Speed on a laboratory mixer is set by turning a potentiometer through 300°, often with gloves on. We need its knob, 10,000 a year.

Take the panel's face as zero height, on the shaft's axis. The shaft is 6 mm thick with 18 splines and a split end; the splines run from 5 to 12 mm, and the grooves between them are 0.4 mm wide and 0.25 deep. Round it, a 7 mm threaded bush rises to 4 mm, and its nut with washer, 11.6 mm across, to 2.5 mm. Scale marks on the panel begin 8.75 mm from the axis and must stay readable. The next control begins 28 mm away.

A light grey cap, 10.1 mm across with a spigot 7.8 mm wide and 0.8 mm long, closes the top. Turning takes about 15 N mm, and up to 40 at the end stops. It is wiped with 70% ethanol.

The scale limits the width and the nut should be hidden, which leaves little choice: 13 mm at the base and 11.5 at the top. That covers the nut and leaves 2 mm between the pointer and the marks.

The knob is 10 mm high and sits 3 mm above the panel, 0.5 mm clear of the nut. At about 6 mm radius the fingers need 15 / 6 = 2.5 N. Eight shallow flutes help a glove to grip, and a raised pointer runs up one side, between two of them.

It is moulded in ABS, parted at the base, with one core pin for the bore. The bore opens wide at the bottom to clear the bush. Above that its splines narrow by half a degree a side, so the split shaft is squeezed as the knob is pushed on and holds without a screw. The same taper thickens the knob's ribs. Ribs drawn to the size of the shaft's grooves grow to 0.44 mm where they begin and 0.56 at the shaft's tip, too wide for the 0.4 mm grooves, and their tips run 0.02 to 0.08 mm into the grooves' floors. The split can't relieve that, so such a knob jams before it is home. The ribs are therefore 0.14 mm wide at the knob's base, which makes them 0.18 to 0.30 mm along the splines, and only 0.18 mm high, which keeps them off the floors. At the shaft's tip each flank has (0.4 - 0.30) / 2 = 0.05 mm of room, as much as each half of the shaft closes there. The end stops load the ribs with 40 / 2.9 = 14 N in all, which is little even for one of them. A 0.8 mm recess in the top takes the cap's spigot.

The model, in CadQuery:

```python
"""Knob. Its base lies at z = 0, which is 3 mm above the panel's face."""

import cadquery as cq

WALL = 3
POT_BUSH = 7
POT_SHAFT = 6
POT_SPLINES = 18
POT_SPLINE_L = 7
POT_LENGTH = 15
KNOB_D, KNOB_TOP_D, KNOB_H, KNOB_GAP, CAP_D, CAP_SINK = 13, 11.5, 10, 3, 9.5, 0.8


def splines(tight=0):
    """The section of a 6 mm shaft with 18 splines, its grooves drawn small, as they form the knob's ribs."""
    return (
        cq.Sketch()
        .circle(POT_SHAFT / 2 - tight)
        .parray(POT_SHAFT / 2, 180 / POT_SPLINES, 360, POT_SPLINES)
        .rect(0.3, 0.14, mode="s")  # the taper thickens the ribs to 0.3 at the shaft's tip; its grooves are 0.4
        .reset()
        .clean()
    )


knob = cq.Workplane(obj=cq.Solid.makeCone(KNOB_D / 2, KNOB_TOP_D / 2, KNOB_H))

flute = cq.Solid.makeCone(1.7, 2.35, KNOB_H - 2)
flutes = (
    cq.Workplane("XY", origin=(0, 0, 2))
    .polarArray(KNOB_D / 2 + 1.3, 22.5, 360, 8)
    .eachpoint(lambda loc: flute.moved(loc), True)
)
pointer = cq.Workplane(
    obj=cq.Solid.makeCone(1.3, 0.6, KNOB_H, cq.Vector(0, KNOB_TOP_D / 2 - 0.3, 0))
)
knob = knob.cut(flutes).union(pointer)

cap_seat = cq.Workplane("XY", origin=(0, 0, KNOB_H)).circle(CAP_D / 2 - 0.8).extrude(-CAP_SINK)
bush = cq.Workplane(
    obj=cq.Solid.makeCone(
        POT_BUSH / 2 + 0.8,
        POT_SHAFT / 2 + 0.05,
        POT_LENGTH - POT_SPLINE_L - WALL - KNOB_GAP + 0.2,
    )
)
# the shaft's split springs its splines into these
shaft = cq.Workplane("XY").placeSketch(splines(-0.03)).extrude(KNOB_H, taper=0.5)

result = knob.cut(cap_seat).cut(bush).cut(shaft)
```
